Between a drone's moulded electronics box and its flat lid, stops of 7 mm diameter hold a 2 mm gap that must keep out hose water and spray. Measured from the point midway between the nose and tail rotors, x forward, the lid's half outline runs through (223.5, 70), (216, 112), (208.5, 171), (136, 198) and (90, 188), mirrored about y = 0. The stops stand at (202, ±166), (135.5, ±190.3), (97, ±156), (97, ±108) and (215.5, ±75); cover posts, 6.4 mm thick, pass through at (108, ±86), (104, ±140) and (198, ±132), and 12 mm antenna studs at (178, ±164). Two 20 mm breathing holes in the lid at (192, ±40) must stay open to the box, and 10,000 seals are needed a year.

Closed-cell foam suits a moulded rim, which is never quite flat. I start with 3 mm, so the 2 mm gap squeezes it by a third without loading the lid much.

It is a wide sheet with one window, because eight posts and studs pass through well inside the rim, where a narrow ring would miss them. Their holes are 0.4 mm smaller than the nominal posts and studs, so the foam grips them. The holes for the stops are 7 mm and let the lid land on solid plastic.

The window, 105 × 152 mm, leaves both breathing holes open and ends 7 mm short of the nearest cover posts. A steel-rule die cuts outline, holes and window in one stroke, and self-adhesive backing holds the limp sheet on the lid during assembly.

The model, in CadQuery:

```python
"""Front gasket."""

import math
import cadquery as cq


def rect(x0, x1, y0, y1, r=0):
    """An outline is a list of corners (x, y, radius)."""
    return [(x0, y0, r), (x1, y0, r), (x1, y1, r), (x0, y1, r)]


def mirrored(half):
    """The whole outline from its half with y > 0."""
    return [*half, *[(x, -y, r) for x, y, r in reversed(half)]]


NOSE_WALL = 224
BEAM_Y = 175
BEAM_W = 20
BEAM_FACE = BEAM_Y + BEAM_W / 2
FRONT_PLAN = mirrored([(NOSE_WALL - 0.5, 70, 30), (216, 112, 40), (208.5, 171.3, 5), (136, 197.7, 5), (90, BEAM_FACE + 3, 5)])
FOAM = 3
PLATE_STUD = 7
GASKET_WINDOW = rect(102, 207, -76, 76, 6)
FRONT_PLATE_POSTS = [(202, 166), (135.5, 190.3), (97, 156), (97, 108), (215.5, 75)]
HOOD_SCREW, SHOULDER_SCREWS = (108, 86), [(104, 140), (198, 132)]  # on posts
ANTENNA_AT = (178, 164)


def corners(points):
    """Each corner (x, y, radius) of an outline with the directions in and out."""
    spots = [cq.Vector(x, y) for x, y, r in points]
    for k, p in enumerate(spots):
        yield p, (p - spots[k - 1]).normalized(), (spots[(k + 1) % len(spots)] - p).normalized(), points[k][2]


def outline(points):
    """A closed wire through corners (x, y, radius)."""
    wire = cq.Workplane("XY")
    for k, (p, a, b, r) in enumerate(corners(points)):
        half = math.acos(max(-1, min(1, a.dot(b)))) / 2
        run = r * math.tan(half)
        start, end = p - a * run, p + b * run
        mid = p + (b - a).normalized() * (r / math.cos(half) - r)
        wire = wire.lineTo(start.x, start.y) if k else wire.moveTo(start.x, start.y)
        wire = wire.threePointArc((mid.x, mid.y), (end.x, end.y))
    return wire.close()


def both_sides(spots):
    return [(x, side * y) for x, y in spots for side in (1, -1)]


def pegs(spots, d):
    return cq.Workplane("XY").pushPoints(both_sides(spots)).circle(d / 2).extrude(FOAM)


result = (
    outline(FRONT_PLAN).extrude(FOAM)
    .cut(outline(GASKET_WINDOW).extrude(FOAM))
    .cut(pegs(FRONT_PLATE_POSTS, PLATE_STUD))
    # What else goes through the plate: the plate clears it and the gasket grips it.
    .cut(pegs([HOOD_SCREW, *SHOULDER_SCREWS], 6.4 - 0.4))
    .cut(pegs([ANTENNA_AT], 12 - 0.4))
)
```
